One bar has to do two jobs in a pen plotter, so 4,000 a year are needed. Positions count from its middle, along and across. As the carriage's deck it joins two slide blocks by M4 screws at −32 and +48, ±8 across. The pen's post hangs from screws at 0, ±8. A rubber band's M4 screw stands upright at +16 on the centre line. Two M4 screws enter the front end at ±8, up to 6.4 mm deep. A belt pulls across the deck with 48 N, 14.5 mm above it. As the Y motor's mount it hangs under the frame by screws at −48 and −16, +8 across, and a bracket with a 0.29 kg motor, centred at +47, stands on it with screws at +32 and +48, ±8 across. Indoor use.

Every through screw in both jobs falls on a 16 mm pitch counted from the middle. Seven pairs of 4.1 mm holes from −48 to +48, 16 mm apart across, therefore serve both, and 8 mm beyond the last pair gives 112 mm.

I use an extruded 8 × 24 mm section in 6063-T6. The belt tips the deck on its blocks, whose seats lie 8 mm below its top, with 48 × (14.5 + 8) = 1080 N mm, which the rows 16 mm apart take as 68 N. The overhung motor adds 2.9 N × 63 mm = 180 N mm at the nearest frame screw. Both are small for this section.

The band's screw would hold only by the ribs of the middle slot, so at +16 the hole goes on through the floor and is tapped there. The ends are tapped M4 at ±8 into round ports. These threads break into the first grid hole, which no screw uses at the deck's front. The bar is sawn, drilled, tumbled and anodised.

The part in CadQuery (millimetres):

```python
"""Beam 112."""

import math
import cadquery as cq

GRID = 8                      # hole pitch in plates and brackets
BEAM_PITCH = 2 * GRID         # hole pitch along a beam
HOLE = 4.1                    # grid hole for M4
M4 = 4
M4_PITCH = 0.7
M4_CORE = M4 - M4_PITCH
WIDE, THIN = 24, 8            # width and thickness of the section
WALL = 1.2                    # wall of the extrusions
EDGE_R = 0.5
SLOT_W, SLOT_D = M4_CORE, 6.5  # between the ribs, which take an M4 screw anywhere along the slot
RIB_H = 0.45
CELL_IN = SLOT_W / 2 + RIB_H + WALL
PORT_D, PORT_OPENING = 3, 1.5  # a screw port, drilled and tapped at the ends; the cell's narrow side beyond it is filled
END_THREAD = GRID             # into the first grid hole
DECK_L = 112
BAND_SCREW = BEAM_PITCH


def stations(length):
    """Hole places along a short beam, from its middle."""
    return [x - length / 2 for x in range(GRID, length, BEAM_PITCH)]


def screw_slot(face, depth):
    """Open toward +y at y = face. The ribs of its two walls lie half a pitch apart, like the two sides of a thread."""
    flank = RIB_H * math.tan(math.radians(30))
    left, right = [[(side * (SLOT_W / 2 + rise), face - (k + lead) * M4_PITCH + along)
                    for k in range(int((depth - flank) / M4_PITCH - lead) + 1) for rise, along in ((0, flank), (RIB_H, 0), (0, -flank))]
                   for side, lead in ((-1, 1), (1, 1.5))]
    return [(-SLOT_W / 2, face), *left, (-SLOT_W / 2, face - depth), (SLOT_W / 2, face - depth), *right[::-1], (SLOT_W / 2, face)]


def flat_beam(length):
    """8 x 24: a screw slot between two cells, each with a round port for an end screw."""
    end = cq.Workplane("YZ", origin=(-length / 2, 0, 0))
    slot = end.polyline(screw_slot(THIN / 2, SLOT_D)).close().extrude(length)
    port_wall = end.center(GRID, 0).circle(M4 / 2 + WALL).extrude(length)
    cell = (
        end.center((CELL_IN + GRID) / 2, 0)
        .rect(GRID - CELL_IN, THIN - 2 * WALL)
        .extrude(length)
        .cut(port_wall)
        .edges("|X")
        .fillet(EDGE_R)
    )
    opening = end.center(GRID - M4 / 2, 0).rect(M4, PORT_OPENING).extrude(length)
    port = end.center(GRID, 0).circle(PORT_D / 2).extrude(length)
    channel = cell.union(opening).union(port)
    return (
        cq.Workplane("XY")
        .box(length, WIDE, THIN)
        .edges("|X")
        .fillet(EDGE_R)
        .cut(slot)
        .cut(channel)
        .cut(channel.mirror("XZ"))
    )


length = DECK_L
holes = stations(DECK_L)
slot_screws = [BAND_SCREW]

top = cq.Workplane("XY", origin=(0, 0, THIN / 2))
beam = (
    flat_beam(length)
    .copyWorkplane(top)
    .pushPoints([(x, y) for x in holes for y in (-GRID, GRID)])
    .hole(HOLE)
)
for x in (-length / 2, length / 2 - END_THREAD):
    threads = (
        cq.Workplane("YZ", origin=(x, 0, 0))
        .pushPoints([(-GRID, 0), (GRID, 0)])
        .circle(M4 / 2)
        .extrude(END_THREAD)
    )
    beam = beam.cut(threads)
beam = beam.copyWorkplane(top).pushPoints([(x, 0) for x in slot_screws]).hole(M4)

result = beam
```
